A balance beam under a small carrier links its two rocking wheel units. It swings on one pin at its middle, and this part is the beam's hub.

Requirements, from the pin's axis:
- The beam is rectangular steel tube, 80 mm high, 40 mm wide along the pin, with 3 mm walls. It is drilled through to suit this part.
- The 20 mm pin is held by two cheeks with 58 mm between them.
- Two flanged dry bushes go in, one from each end: 23 mm outside, 15 mm deep, with flanges 30 mm across and 1.5 mm thick.
- About 1 mm of end play in all.
- Load: 14 kN across the pin, swinging up to 7° each way.
- The bushes must line up after the beam is finished.
- 300 a year, outdoors.

The length follows from the cheeks: 58 mm less two 1.5 mm flanges and 1 mm of play leaves 54 mm. That stands out 7 mm on each side of the 40 mm beam, which gives room for a fillet weld all round at both walls.

I turn it from thick S355 tube, 32 mm outside. With the finished 23 mm bore this leaves a 4.5 mm wall, and the end faces reach out to 31 mm, so they back each bush's 30 mm flange out to its edge. The bushes press on the bore with 14,000 / (2 x 23 x 15) = 20 MPa, which the steel does not notice.

Welding would pull a finished bore out of round. The part therefore goes into the beam faced and chamfered, and the bore is finished afterwards in one pass, so both seats line up. A bore already at 23 mm would leave that pass nothing to cut, so the part is bored to 22 mm; the pass then takes 0.5 mm a side. The mouths are 26 mm wide, so the pass leaves a 1.5 mm chamfer at each, which leads the bushes in.

The part in build123d (millimetres):

```python
"""Beam boss."""

from build123d import *

BOSS_D, BOSS_L, DRY_BUSH = 32, 54, (23, 15, 30, 1.5)  # seat, its length, flange and wall
BOSS_BORE = 22  # until it is welded in; one pass then opens it to the bushes' seat


def turned(profile):
    """A solid about z from its half section (r, z)."""
    with BuildPart() as part:
        with BuildSketch(Plane.XZ):
            with BuildLine():
                Polyline(*profile, close=True)
            make_face()
        revolve(axis=Axis.Z)
    return part.part


r, bore, mouth = BOSS_D / 2, BOSS_BORE / 2, DRY_BUSH[0] / 2 + 1.5  # the mouth keeps a 1.5 mm chamfer after that pass
half = [(bore, BOSS_L / 2 - (mouth - bore)), (mouth, BOSS_L / 2), (r - 0.5, BOSS_L / 2), (r, BOSS_L / 2 - 0.5)]

result = turned(half + [(x, -z) for x, z in reversed(half)])
```
